The contact tip passes welding current to the moving wire at the end of a robot's torch. It wears, and hirers change it themselves.

- It screws into an M6 thread 10 mm deep, in a flat brass face.
- From that face it must reach 20 mm, flush with the end of the gas nozzle, whose mouth is 16 mm wide.
- The wire liner, with a 1.6 mm bore, ends 8 mm behind the face, and the wire must thread itself from there.
- Wire: 1.2 mm steel, fed continuously.
- Current: 350 A at 60% duty, or 271 A continuous.
- Gas must flow evenly round it, and spatter shouldn't easily bridge to the nozzle.
- It is loosened with a small spanner once the nozzle is off.
- First fitting takes 1,500 a year; spares come on top.

Copper is the choice for current and heat. The bore is 1.3 mm, close enough to the 1.2 mm wire for steady contact. Through 28 mm of length that is a hole over 20 diameters deep, so I start from drawn tube that already has it.

The M6 stub is 8 mm long and ends at the liner. A lead-in 2.5 mm wide and 1 mm deep, with a coned floor, catches the wire there.

The body is 8 mm across, which leaves a 4 mm gas ring in the 16 mm mouth. Over the last 8 mm it tapers to 5 mm, so the gap where spatter lands grows to 5.5 mm.

A relief groove of 4.7 mm lets the shoulder seat fully on the brass. That matters, because the groove's 16 mm² alone would carry 17 A/mm², and the shoulder takes a share. Two flats 7 mm apart, next to the shoulder, fit the spanner.

The part in build123d (millimetres):

```python
"""Contact tip."""

from build123d import *

def turned(profile):
    """The solid of a closed profile of (diameter, z) about the z axis."""
    return Solid.revolve(Face(Wire.make_polygon([(d / 2, 0, z) for d, z in profile])), 360, Axis.Z)


def tube(outside, bore, start, end):
    return turned([(bore, start), (outside, start), (outside, end), (bore, end)])


def block(x0, x1, y0, y1, z0, z1):
    return Solid.make_box(x1 - x0, y1 - y0, z1 - z0, Plane((x0, y0, z0)))


def flats(across, start, end):
    """What is milled off a round piece for a spanner."""
    return [block(-10, 10, y, y + 5, start, end) for y in (across / 2, -across / 2 - 5)]


TIP_D, TIP_L, TIP_STUB, TIP_THREAD, WIRE_BORE = 8, 20, 8, 6, 1.3
TIP_FLATS = (7, 0, 5)
TIP_RELIEF = (4.7, 2)
TIP_PROFILE = [(5, TIP_L), (TIP_D, TIP_L - 8), (TIP_D, 0), (TIP_THREAD, 0), (TIP_THREAD, 0.7 - TIP_STUB), (TIP_RELIEF[0], -TIP_STUB)]
TIP_LEAD = (2.5, 1)  # the wire's lead-in: diameter, depth

with BuildPart() as tip:
    lead, floor = TIP_LEAD[0], TIP_LEAD[1] - TIP_STUB
    add(turned([(WIRE_BORE, TIP_L), *TIP_PROFILE, (lead, -TIP_STUB), (lead, floor), (WIRE_BORE, floor + 0.3 * (lead - WIRE_BORE))]))
    add([tube(TIP_THREAD, TIP_RELIEF[0], -TIP_RELIEF[1], 0), *flats(*TIP_FLATS)], mode=Mode.SUBTRACT)

result = tip.part
```
